- Fixed anchor for a small damped gas spring, which slows a hand lever that slips while a switch mechanism is being cocked.
- Datum: the front face of a 6 mm steel plate, with a 15 mm hole for this part.
- The spring's eye is 5 thick and must swing freely, with its middle 61.8 in front of the plate.
- It turns on a shoulder screw: shoulder 10 across and 5.5 long, thread M8 x 8. The screw's shoulder must seat on this part.
- The spring pulls or pushes with up to 1400 N, across the post.
- Indoors, coated together with the plate.
- 150 a year.

This is a cantilever: 1400 N at 61.8 gives 86.5 N·m at the plate. A 24 mm shank in S355 takes that with 86,500 / 1357 = 64 MPa.

A 15 mm spigot, 6 long, fills the plate's hole and is welded there. The wider shank makes a shoulder on the plate's face. When the post is pushed over, it tilts about that shoulder's edge, and the spigot is pulled with 86.5 / 0.012 = 7.2 kN, or 41 MPa.

The shank is 59 high, which leaves the eye 0.3 clear of its end. The M8 thread is 12 deep for a screw of 8, so the screw seats before it bottoms. All of it is turned and tapped on one axis.

The part in build123d (millimetres):

```python
"""Reset damper post. Its spigot is welded into the plate, which is z = 0."""

import math
from build123d import *

MECHANISM_Y = 78
MECHANISM_T = 6
LINK_T = 8
DOG_Y = 47
STAR_T = 10
LOBE_Y = DOG_Y - 2 * STAR_T
PIVOT_D = 15
PIVOT_SHOULDER = 24
RESET_ARM_Y = LOBE_Y - LINK_T
DAMPER_THREAD = 12
Z = Vector(0, 0, 1)
ORIGIN = (0, 0, 0)
CUT = Mode.SUBTRACT
PITCH, TAP_DRILL = {6: 1, 8: 1.25, 10: 1.5, 12: 1.75, 16: 2, 20: 1.5}, {6: 5, 8: 6.8, 10: 8.5, 12: 10.2, 20: 18.5}
DRILL_POINT, JIG_POINT = (math.tan(math.radians(90 - angle / 2)) for angle in (140, 118))


def outline(points):
    """A closed sketch through (u, v) corners; (u, v, radius) is a rounded one."""
    spots, corners = [Vector(*p[:2]) for p in points], []
    for k, (point, at) in enumerate(zip(points, spots)):
        back, on = (spots[k - 1] - at).normalized(), (spots[(k + 1) % len(spots)] - at).normalized()
        radius, half = point[2] if len(point) > 2 else 0, math.radians(back.get_angle(on)) / 2
        reach = radius / math.tan(half)
        corners.append([at + back * reach, at + (back + on).normalized() * (radius / math.sin(half) - radius), at + on * reach] if radius else [at])
    sides = [Edge.make_line(a[-1], b[0]) for a, b in zip(corners[-1:] + corners, corners) if (b[0] - a[-1]).length > 1e-6]
    with BuildSketch() as sketch:
        make_face(sides + [Edge.make_three_point_arc(*corner) for corner in corners if len(corner) > 1])
    return sketch.sketch


def bosses(d, starts, along, length, mode=Mode.ADD):
    with Locations(*(Plane(start, z_dir=along) for start in starts)):
        Cylinder(d / 2, length, align=(Align.CENTER, Align.CENTER, Align.MIN), mode=mode)


def blind_thread(d, start, along, length, point=DRILL_POINT):
    """A tapped hole, with the tap drill's run-on and point under it."""
    core, end = TAP_DRILL[d] / 2, length + 3 * PITCH[d]
    turned([(0, 0), (d / 2, 0), (d / 2, length), (core, length), (core, end), (0, end + core * point)], start, along, CUT)


def turned(profile, at=ORIGIN, along=Z, mode=Mode.ADD):
    """Revolves a closed (radius, height) profile about an axis."""
    revolve(Plane(at, z_dir=along).location * Plane.XZ.location * outline(profile), Axis(at, along), mode=mode)


height = MECHANISM_Y - RESET_ARM_Y
with BuildPart() as piece:
    bosses(PIVOT_SHOULDER, [ORIGIN], Z, height)
    bosses(PIVOT_D, [ORIGIN], -Z, MECHANISM_T)
    blind_thread(8, Z * height, -Z, DAMPER_THREAD)

result = piece.part
```
